Two round push keys start and end a call on a small desktop camera. Design what lies between the finger and the two switches.

Datum: table and the housing's vertical axis, front at -y, in mm. The housing is white and round, 79.5 across at z 36, narrowing downward by 0.7° a side, with a 1.8 wall. Its underside is at z 0.8, and its lower edge is rounded by 16.5. The keys show through 12.1 holes at x ±9.6, z 26.4, and should lie flush. The switches' buttons face them with their tips at y -32.65; they click at 0.7 N after 0.25 of travel. Two bosses for 2 mm screws end at z 10.8, at (±6, -30.6). The switch board's front is at y -28.35.

The camera weighs only 260 g and stands free, so keep the total press under 1 N. A thumb may push with 30 N. Neither key may rattle or work the other. 60,000 cameras a year.

Of the 1 N allowed the switch takes 0.7, which leaves 0.3 N for the key's own spring. I make both keys one ABS moulding: two caps, each on its own arm, rising from a common bar. One arm bends without the other.

Each arm is 2 mm wide and 1 mm thick, and about 7.6 mm of it is free below the cap. At the stem it gives roughly 0.5 N/mm. The travel is 0.15 mm of play plus 0.25 mm in the switch, so the arm adds 0.2 N. Its root sees 0.2 x 13.4 = 2.7 N mm on 0.33 mm³, or 8 MPa.

A 2.6 mm stem behind each cap takes the thumb straight to the switch. The caps follow the housing's curve, are hollow to keep the face near 1.4 mm thick, and leave about 0.3 mm all round. Two forked feet take the screws. The piece is drawn along the keys' axes.

The part in CadQuery (millimetres):

```python
"""Key pair. Two caps, flush with the housing, each on a springy arm that rises from one bar."""

import math
import cadquery as cq

DRAFT = 0.6  # bosses, ribs and bores
CLEAR_D = 2.3
BODY_D = 79.5
BODY_DRAFT = 0.7
SEAM_Z = 36
SEAM_GAP = 0.5  # the housing's rim lies half of this below SEAM_Z
BASE_Z = 0.8
BASE_EDGE_R = 16.5
KEY_D, KEY_Z = 11.5, 26.4
KEY_XS = (-9.6, 9.6)
KEY_BACK_Y, KEY_ARM = -32.8, (2, 1)  # the arms' rear face, width and thickness
KEY_BAR = (21.6, 10.8, 13)  # length, underside and top
KEY_SCREWS = [(-6, -30.6), (6, -30.6)]


def tan(degrees):
    return math.tan(math.radians(degrees))


def pegs(d, root, tip):
    """A peg along y for each key: d across at its tip, and wider by the draft toward its root."""
    high = abs(tip - root)
    cones = [
        cq.Solid.makeCone(
            d / 2 + high * tan(DRAFT), d / 2, high, cq.Vector(x, root, KEY_Z), cq.Vector(0, tip - root, 0)
        )
        for x in KEY_XS
    ]
    return cq.Workplane(obj=cq.Compound.makeCompound(cones))


def cup_body(inset=0):
    top, r = SEAM_Z - SEAM_GAP / 2 + inset, BODY_D / 2 - inset
    return (
        cq.Workplane("XZ")
        .polyline([
            (0, BASE_Z + inset),
            (r - (SEAM_Z - BASE_Z) * tan(BODY_DRAFT), BASE_Z + inset),
            (r, top),
            (0, top),
        ])
        .close()
        .revolve(360, (0, 0), (0, 1))
        .faces("<Z").edges()
        .fillet(BASE_EDGE_R - inset)
    )


(wide, thick), (long, bottom, top) = KEY_ARM, KEY_BAR
hollows = pegs(KEY_D - 2.4, KEY_BACK_Y + 1, -BODY_D / 2).intersect(cup_body(1.4))
caps = pegs(KEY_D - 0.05, KEY_BACK_Y, -BODY_D / 2 - 1).intersect(cup_body()).cut(hollows)

# a stem on each switch
stems = pegs(2.6, KEY_BACK_Y - 4.8, KEY_BACK_Y)

# bar and arms
bar = cq.Workplane(origin=(0, KEY_BACK_Y - thick, bottom)).box(
    long, thick, top - bottom, centered=(True, False, False)
)
arms = (
    cq.Workplane(origin=(0, KEY_BACK_Y - thick, top))
    .pushPoints([(x, 0) for x in KEY_XS])
    .box(wide, thick, KEY_Z - KEY_D / 2 + 0.6 - top, centered=(True, False, False))
)

# two forked feet
fork = (
    cq.Sketch()
    .push([(x, KEY_BACK_Y + 4 / 2) for x, _ in KEY_SCREWS])
    .trapezoid(5.2, 4, 89)
    .reset()
    .push([(x, y + 3 / 2) for x, y in KEY_SCREWS])
    .slot(3, CLEAR_D, 90, mode="s")
    .reset()
)
feet = cq.Workplane(origin=(0, 0, bottom)).placeSketch(fork).extrude(1.2)

result = caps.union(stems).union(bar).union(arms).union(feet)
```
